- Culture space of a CO2 incubator: at least 230 L, 37 °C, humid. Wiped with 70 % ethanol, sterilised empty at 180 °C.
- Datum: mouth's centre and front face, mm.
- Three shelves, 617 wide and 515 deep with side rims 12 high, fit at any of at least six levels. Each carries 10 kg and mustn't tip when drawn 250, even with the load on its front half.
- Housing: walls 738 apart, 866 between deck and roof, rear panel 628 behind the mouth. Insulation takes 55 at each wall, deck and roof, 50 behind; a heater takes 1.5 all round.
- A gasket grips an outward edge 14 wide round the mouth. Ten pads support that edge from behind.
- Two straps, 510 x 40, are welded on the back at heights 296 and -294.
- Through the back: Ø6 tubes (-150,296), (-70,-294); Ø10 tube (-205,296); Ø20 ports (30,296), (130,296).
- 1,500 a year.

Cleaning decides the form. A welded box would have seams in its corners, where a cloth doesn't reach, so I draw the chamber from one blank of 1 mm 304, which bears ethanol, moisture and 180 °C. Inside it is 620 x 750 x 575 mm, about 262 L.

The corners are R80, with R40 round the back. A cloth can follow them, and they let the depth be drawn in three stages. The holes are pierced afterwards. They are 0.1 mm wider than the tubes and ports, at 6.1, 10.1 and 20.1 mm, because these may not go into holes of exactly their own width.

Beads pressed into the side walls carry the shelves, so there is no rack to clean. There are eight levels, 75 mm apart, with three ledges a side that reach in 10 mm. A smaller bead, 14 mm above each level, clears the shelf's rim by 2 mm and stops it tipping. With 10 kg on the front half, each pair of these holds down about 100 N x 140 / 116 mm = 120 N, or 125 N with the shelf's own weight.

The mouth ends in a rim that stands out 14 mm from the inner wall, for gasket and pads.

CAD program (build123d, mm):

```python
"""Chamber."""

from build123d import *

THIN = 1
ROOM_W, ROOM_H, ROOM_D, ROOM_Z = 620, 750, 575, 584
CORNER_R, BACK_R, RIM_R, RIM, RIM_Y = 80, 40, 5, 14, -4
LEVELS = [325 + 75 * k for k in range(8)]
LEDGE_YS, LEDGE, BEAD_R, BEAD_SKIN = (85, 265, 445), ((100, 34), (80, 9), 10), 2.5, 0.75  # a bead's root, tip and reach
GUARD_Y, GUARD_UP, GUARD = 165, 14, ((26, 20), (12, 9), 8)
STRAP_ZS = (290, 880)
TUBE_XS = (-150, -205, -70)
PORT_XS = (30, 130)
NOZZLE_AT, VENT_AT, STEAM_AT = (TUBE_XS[0], STRAP_ZS[1]), (TUBE_XS[1], STRAP_ZS[1]), (TUBE_XS[2], STRAP_ZS[0])
PORTS_AT = [(x, STRAP_ZS[1]) for x in PORT_XS]
TUBE_D = 6
VENT_D = 10
PORT_D = 20
UP = (Align.CENTER, Align.CENTER, Align.MIN)
CUT = Mode.SUBTRACT
TUBES_AT = [NOZZLE_AT, STEAM_AT]
PASSAGES = [(x, z, d) for ats, d in ((TUBES_AT, TUBE_D), ([VENT_AT], VENT_D), (PORTS_AT, PORT_D)) for x, z in ats]


def drill(places, d, reach=5):
    with Locations(*places):
        Cylinder(d / 2, 2 * reach, mode=CUT)


def mouth(grow):
    """The chamber's outline, grown all round."""
    with BuildSketch(mode=Mode.PRIVATE) as plan:
        RectangleRounded(ROOM_W + 2 * grow, ROOM_H + 2 * grow, CORNER_R + grow)
    return plan.sketch


def block(w, h, start, end):
    with BuildPart(mode=Mode.PRIVATE) as part:
        with Locations((0, 0, start)):
            Box(w, h, end - start, align=UP)
    return part.part


CHAMBER_HOLES = [(x, z - ROOM_Z, d) for x, z, d in PASSAGES]


def tub(grow, rim):
    """The chamber's inside (grow 0) or outside (one sheet) as a solid, under a slab that reaches rim beyond it."""
    with BuildPart(mode=Mode.PRIVATE) as part:
        extrude(mouth(grow), -ROOM_D - grow)
        extrude(Pos(0, 0, -grow) * mouth(rim), 2 * THIN)
        fillet(part.edges().group_by(Axis.Z)[0], BACK_R + grow)
        fillet(part.faces().filter_by(Plane.XY).sort_by(Axis.Z)[1].inner_wires()[0].edges(), RIM_R + THIN - grow)
    return part.part


def patch(root):
    """The bit of wall that a bead is pressed from."""
    return Pos(0, -root[1] / 2) * block(root[0] + 3 * BEAD_R, root[1] + 3 * BEAD_R, -THIN, 0)


def bead(root, tip, reach, skin=0, foot=0):
    """A rounded bead on its patch, flat along y = 0 and sloping toward -y; with a skin, the hollow behind it."""
    with BuildPart(mode=Mode.PRIVATE) as part:
        with BuildSketch(Plane.YZ):
            Polygon((-skin, foot), (-skin, reach - skin), (-tip[1], reach - skin), (-root[1], foot), align=None)
        extrude(amount=root[0], both=True)
        with BuildSketch(Plane.XZ):
            Polygon((root[0] / 2, foot), (tip[0] / 2, reach - skin), (-tip[0] / 2, reach - skin), (-root[0] / 2, foot), align=None)
        extrude(amount=2 * root[1], mode=Mode.INTERSECT)
        fillet(part.edges().group_by(Axis.Z)[1], BEAD_R + 1.5 - skin)
        fillet(part.faces().sort_by(Axis.Z)[-1].edges(), BEAD_R - skin)
        add(Pos(0, 0, foot) * patch(root))
        fillet(part.faces().filter_by(Plane.XY).sort_by(Axis.Z)[1].inner_wires()[0].edges(), BEAD_R - foot)
    return part.part


def make_drawn_chamber():
    with BuildPart() as part:
        add(tub(THIN, RIM))
        add(tub(0, RIM + 1), mode=CUT)
        for x, y, d in CHAMBER_HOLES:
            drill([Pos(x, y, -ROOM_D)], d + 0.1)  # so that the tube or port goes in
    return part.part


walls = [Plane((s * ROOM_W / 2, z - ROOM_Z, RIM_Y), (0, 0, s), (-s, 0, 0)).location for s in (-1, 1) for z in LEVELS]
with BuildPart() as part:
    add(make_drawn_chamber())
    for size, ys, up, turn in ((LEDGE, LEDGE_YS, 0, 0), (GUARD, [GUARD_Y], GUARD_UP, 180)):
        places, pressed = [Pos(0, up, -y) * p * Rot(0, 0, turn) for p in walls for y in ys], bead(*size) - bead(*size, BEAD_SKIN, -THIN)
        add([p * patch(size[0]) for p in places], mode=CUT)
        add(part.part.fuse(*[p * pressed for p in places], glue=True), mode=Mode.REPLACE)

result = part.part
```
